Background: an aircraft's windscreen lies flush in an opening of the plastic cabin skin, with a gap round it and nothing behind the joint. This part covers the right half of that joint and holds the screen in.

- The outline is seen from the starboard bow, 18° from above; the picture's horizontal axis runs aft and 35° outboard. Corners from the point on the ground under the hub, with radii: (−1300, 925), (−700, 750, R900), (−315, 815, R280), (−80, 1625, R210), (−700, 1920), (−1300, 1920).
- Skin edge 24 mm inside this outline; screen edge 26 mm inside.
- Surface: nose at x −1194, −994 and −712 at heights of 1157, 1511 and 1844 mm; half widths there 423, 422 and 364 mm.
- It meets its left counterpart on the centre line.
- Stay within the outline, and leave the view clear from 70 mm inside it.
- Air at up to 20 m/s, sun, spray.
- 20 a year.

With nothing behind the joint, the part has to bridge it from outside. It is a band that follows the cabin's surface and is glued to both skin and screen, so no screw holes weaken the glazing.

Seen in the given view, the band is 62 mm wide. It laps the skin by 24 mm and the screen by 36 mm, and covers the 2 mm gap between them. The wider lap goes to the screen because this glue is all that holds it.

The material is ASA, which stands sun and weather and forms easily. At 20 a year vacuum forming over a simple mould is the cheap way to a doubly curved band, and the router trims both edges. The band is 2.2 mm thick. A bond gap of 0.18 mm is allowed under it, and half of that at the centre line, where it meets the other half.

CAD program (FreeCAD, mm):

```python
"""Starboard screen frame."""

import math

import FreeCAD as App
import Part
from FreeCAD import Vector

CABIN = ((680, -930, 615, 240, 0.11, 0.03, 0), (720, -1090, 665, 315, 0.11, 0.03, 0), (830, -1205, 710, 365, 0.1, 0.03, 0), (985, -1240, 770, 405, 0.1, 0.03, 0),
         (1155, -1205, 795, 425, 0.1, 0.03, 0), (1335, -1105, 800, 430, 0.1, 0.02, 0), (1510, -1000, 775, 425, 0.1, 0.01, 0), (1690, -860, 730, 400, 0.1, 0, 0),
         (1850, -710, 665, 365, 0.1, 0, 0), (1975, -570, 590, 325, 0.1, 0, 0), (2050, -430, 480, 285, 0.06, 0, 0), (2110, -390, 400, 275, 0.03, 0, 0), (2185, -425, 425, 325, 0.02, 0, 0))
BOND = 0.18
QUARTER_TURN, QUARTER_TILT = 35, 18  # the windscreen's edges are drawn as seen from the port bow
SCREEN = ((-1300, 925, 0), (-700, 750, 900), (-315, 815, 280), (-80, 1625, 210), (-700, 1920, 0), (-1300, 1920, 0))
SCREEN_BAND = 62
BAND_T = 2.2


def cos(angle):
    return math.cos(math.radians(angle))


def sin(angle):
    return math.sin(math.radians(angle))


def bent(corners):
    """Lines and arcs round through corners, each a point with its bend radius."""
    points, edges, turns = [Vector(*p) for p, _ in corners], [], []
    for k, (p, (_, radius)) in enumerate(zip(points, corners)):
        if not radius:
            turns.append((p, p, p))
            continue
        a, b = (points[k - 1] - p).normalize(), (points[(k + 1) % len(points)] - p).normalize()
        half = a.getAngle(b) / 2
        leg = radius / math.tan(half)
        turns.append((p + a * leg, p + (a + b).normalize() * (radius / math.sin(half) - radius), p + b * leg))
    for k, (start, middle, end) in enumerate(turns):
        if corners[k][1]:
            edges.append(Part.Arc(start, middle, end).toShape())
        edges.append(Part.LineSegment(end, turns[(k + 1) % len(turns)][0]).toShape())
    return edges


def rounded(corners, grow=0):
    """The face inside corners (x, y, radius), grown all round."""
    face = Part.Face(Part.Wire(bent([((x, y, 0), radius) for x, y, radius in corners])))
    return face.makeOffset2D(grow) if grow else face


def prism(placement, face, start, end):
    solid = face.translated(Vector(0, 0, start)).extrude(Vector(0, 0, end - start))
    return solid.transformed(placement.toMatrix())


def block(x, y, z):
    return Part.makeBox(x[1] - x[0], y[1] - y[0], z[1] - z[0], Vector(x[0], y[0], z[0]))


def blend(rows, v):
    """The row at v, 0 to 1, on the cubic B-spline that the rows steer."""
    rows = [[2 * a - b for a, b in zip(*rows[:2])], *rows, [2 * b - a for a, b in zip(*rows[-2:])]]
    k = max(0, min(int(v * (len(rows) - 3)), len(rows) - 4))
    t = v * (len(rows) - 3) - k
    weights = ((1 - t) ** 3, 3 * t**3 - 6 * t * t + 4, -3 * t**3 + 3 * t * t + 3 * t + 1, t**3)
    return [sum(w * value for w, value in zip(weights, column)) / 6 for column in zip(*rows[k:k + 4])]


def skin_point(rows, u, v):
    """The point of a shell at u, 0 to 1 round it from the tail, and v, 0 to 1 from its first row to its last."""
    z, nose, tail, half, full, flare, rake = blend(rows, v)
    c, s = cos(360 * u), sin(360 * u)
    r = 1 + full * (2 * c * s) ** 2
    x = (nose + tail) / 2 + (tail - nose) / 2 * r * c
    return Vector(x, half * r * s * (1 + flare * r * c), z + rake * x)


def sunk_point(rows, u, v, depth):
    """The point so deep under the skin. The open rims stay in their plane."""
    p, step = skin_point(rows, u, v), 1e-4
    along, up = skin_point(rows, u + step, v) - p, skin_point(rows, u, v + step) - p
    q = p - along.cross(up).normalize() * depth
    rim = max(0, min(v, 1 - v))
    return q + up * ((p.z - q.z) / up.z * (1 - 12 * rim) ** 3) if rim < 1 / 12 else q


def spline(points, start, end, pace):
    """The cubic spline through points at even knots, pace apart, that leaves and arrives with the given steps per point."""
    last = len(points) - 1
    bends = [points[1] - points[0] - start]
    bends += [points[i - 1] - points[i] * 2 + points[i + 1] for i in range(1, last)]
    bends.append(end - points[last] + points[last - 1])
    # Solve the tridiagonal system for the second derivatives, each over 6
    pivots = [2.0] + [4.0] * (last - 1) + [2.0]
    for i in range(1, last + 1):
        bends[i] = bends[i] - bends[i - 1] * (1 / pivots[i - 1])
        pivots[i] -= 1 / pivots[i - 1]
    bends[last] = bends[last] * (1 / pivots[last])
    for i in range(last - 1, -1, -1):
        bends[i] = (bends[i] - bends[i + 1]) * (1 / pivots[i])
    poles = [points[0], points[0] + start * (1 / 3)]
    poles += [points[i] - bends[i] for i in range(1, last)]
    poles += [points[last] - end * (1 / 3), points[last]]
    curve = Part.BSplineCurve()
    curve.buildFromPolesMultsKnots(poles, [4] + [1] * (last - 1) + [4], [float(i * pace) for i in range(last + 1)], False, 3)
    return curve.toShape()


def hull(rows, depth=0, patches=8, spans=7):
    """The solid that lies so deep under the skin of these rows."""
    sections, count, levels = [], patches * spans, 2 * len(rows) + 11
    for level in range(levels):
        ring = [sunk_point(rows, (k + spans / 2) / count, level / (levels - 1), depth) for k in range(count)]
        ways = [((ring[(k + 1) % count] - ring[k - 1]) * 8 - ring[(k + 2) % count] + ring[k - 2]) * (1 / 12) for k in range(count)]
        edges = []
        for patch in range(patches):
            k = patch * spans
            points = [ring[(k + i) % count] for i in range(spans + 1)]
            edges.append(spline(points, ways[k], ways[(k + spans) % count], 1 + patch % 2))
        sections.append(Part.Wire(edges))
    return Part.makeLoft(sections, True, False, False, 8)


def shell(rows, outer, inner, *limits):
    """The layer between two depths under the skin, as far as it lies inside all limits."""
    layer = hull(rows, outer)
    for limit in limits:
        layer = layer.common(limit)
    return layer.cut(hull(rows, inner))


QUARTER_X = Vector(cos(QUARTER_TURN), -sin(QUARTER_TURN), 0)
QUARTER_Z = Vector(-sin(QUARTER_TURN) * cos(QUARTER_TILT), -cos(QUARTER_TURN) * cos(QUARTER_TILT), sin(QUARTER_TILT))
QUARTER = App.Placement(Vector(0, 0, 0), App.Rotation(QUARTER_X, QUARTER_Z.cross(QUARTER_X), QUARTER_Z, "ZXY"))
FAR = 3000
PORT_HALF = block((-FAR, FAR), (-FAR, -BOND / 2), (0, FAR))


def from_bow(grow):
    return prism(QUARTER, rounded(SCREEN, grow), 500, 1800)


def make_port_screen_frame():
    frame = shell(CABIN, -BOND - BAND_T, -BOND, PORT_HALF, from_bow(0))
    return frame.cut(from_bow(-SCREEN_BAND))


part = make_port_screen_frame()

result = part.mirror(Vector(0, 0, 0), Vector(0, 1, 0))
Part.show(result)
```
